- Shaken frame under a translucent parts tray. It holds the backlight and joins the tray to its springs and drive coils.
- Datum: centre of the underside; x along the tray, mm.
- Tray on top: 240 x 150, corners R8; M3 screws at (±62,±68.5), 8 deep.
- Backlight board inside: 218 x 128 x 1.6, corners cut off 6 mm at 45°, flat underneath, LEDs 12 x 10.5 apart; M3 screws at (±96,±21) and (±24,±31.5). Its lead and plug pass down at (0,-42).
- Four coils below: M4 countersunk screws at (±72,±38), and 3 mm locating pins 4.5 high at (±64.5,±38).
- Four spring posts below: M3 countersunk screws at (±53,±60) and (±63,±60).
- Load: 40 N from the coils, 30 to 70 Hz, at most 1 mm each way. Light weight gives more stroke.
- 120 a year.

Coils of 40 N must shake the whole tray, so the frame is 6061, milled from plate to a 5 mm floor and 10 mm walls. It weighs about 0.75 kg. The walls take the tray's M3 threads, 10 mm deep.

The height of 18 mm comes from the light. It leaves 11.4 mm between board and tray, about one LED pitch, so that the spots blend. The pocket is 220 x 130 mm, 1 mm larger than the board on each side.

All screws to coils and posts are countersunk into the floor. The board then lies flat on the metal, which takes its heat. Eight M3 threads through the floor hold it down.

An 18 mm window passes the plug. Four 3.2 mm holes take the coils' pins, so the coils can't turn as their screws are tightened.

The model, in CadQuery:

```python
"""Feeder pan."""

import math
import cadquery as cq

PITCH = {2: 0.4, 2.5: 0.45, 3: 0.5, 4: 0.7, 5: 0.8, 6: 1, 8: 1.25}  # ISO 261 coarse
TAP_DRILL = {2: 1.6, 2.5: 2.05, 3: 2.5, 4: 3.3, 5: 4.2, 6: 5, 8: 6.8}
THREAD_DEPTH = {3: 10, 4: 11, 5: 12, 6: 15, 8: 18}  # blind threads in aluminium
CLEAR = {2: 2.2, 2.5: 2.9, 3: 3.4, 4: 4.5, 5: 5.5, 6: 6.6, 8: 9}  # ISO 273
SUNK_HEAD = {3: (6.72, 2), 4: (8.96, 2.5)}  # ISO 10642: head, key
SIDES = (-1, 1)
FEEDER_W = 240
FEEDER_D = 150
FEEDER_R = 8
PAN_H = 18
TRAY_RIM = 13
TRAY_POCKET_R = 10
TRAY_SCREWS = [(s * 62, t * (FEEDER_D - TRAY_RIM) / 2) for s in SIDES for t in SIDES]  # clear of the chute that drops parts into the tray from above, so that a key reaches them
PAN_FLOOR, PAN_WALL = 5, 10
COILS = [(s * 72, t * 38) for s in SIDES for t in SIDES]
COIL_PIN_R = 7.5
COIL_PIN_HOLE = 3.2
COIL_PINS = [(x - math.copysign(COIL_PIN_R, x), y) for x, y in COILS]
TRAY_SPRING_CORNER = (103, 60)  # of its middle line
SPRING_TIP = (58, TRAY_SPRING_CORNER[1])
SPRING_CLAMP_PITCH = 10
SPRING_CLAMP_HOLES = [(s * SPRING_CLAMP_PITCH / 2, 0) for s in SIDES]
TIP_SCREWS = [(s * (SPRING_TIP[0] + along), t * SPRING_TIP[1]) for s in SIDES for t in SIDES for along, _ in SPRING_CLAMP_HOLES]
LED_PITCH = (12, 10.5)
LIGHT_WINDOW = (0, -42)
LIGHT_WINDOW_D = 18
LIGHT_HOLES = [(s * i * LED_PITCH[0], t * j * LED_PITCH[1]) for i, j in ((8, 2), (2, 3)) for s in SIDES for t in SIDES]  # between the LEDs


def tapped(body, points, m):
    """Blind thread; the tap drill goes three pitches further."""
    depth = THREAD_DEPTH[m]
    return (
        body.pushPoints(points).hole(m, depth)
        .pushPoints(points).hole(TAP_DRILL[m], depth + 3 * PITCH[m])
    )


def countersunk(body, points, m):
    return body.pushPoints(points).cskHole(CLEAR[m], SUNK_HEAD[m][0], 90)


floor = cq.Workplane("XY", origin=(0, 0, PAN_FLOOR))
top = cq.Workplane("XY", origin=(0, 0, PAN_H))

pocket = (
    floor.rect(FEEDER_W - 2 * PAN_WALL, FEEDER_D - 2 * PAN_WALL)
    .extrude(PAN_H - PAN_FLOOR)
    .edges("|Z")
    .fillet(TRAY_POCKET_R)
)

pan = (
    cq.Workplane("XY")
    .box(FEEDER_W, FEEDER_D, PAN_H, centered=(True, True, False))
    .edges("|Z")
    .fillet(FEEDER_R)
    .cut(pocket)
    .copyWorkplane(floor)
    .pushPoints(LIGHT_HOLES)
    .hole(3)
    .pushPoints([LIGHT_WINDOW])
    .hole(LIGHT_WINDOW_D)
)
pan = countersunk(pan, TIP_SCREWS, 3)
pan = countersunk(pan, COILS, 4)
pan = pan.pushPoints(COIL_PINS).hole(COIL_PIN_HOLE)
pan = tapped(pan.copyWorkplane(top), TRAY_SCREWS, 3)

result = pan
```
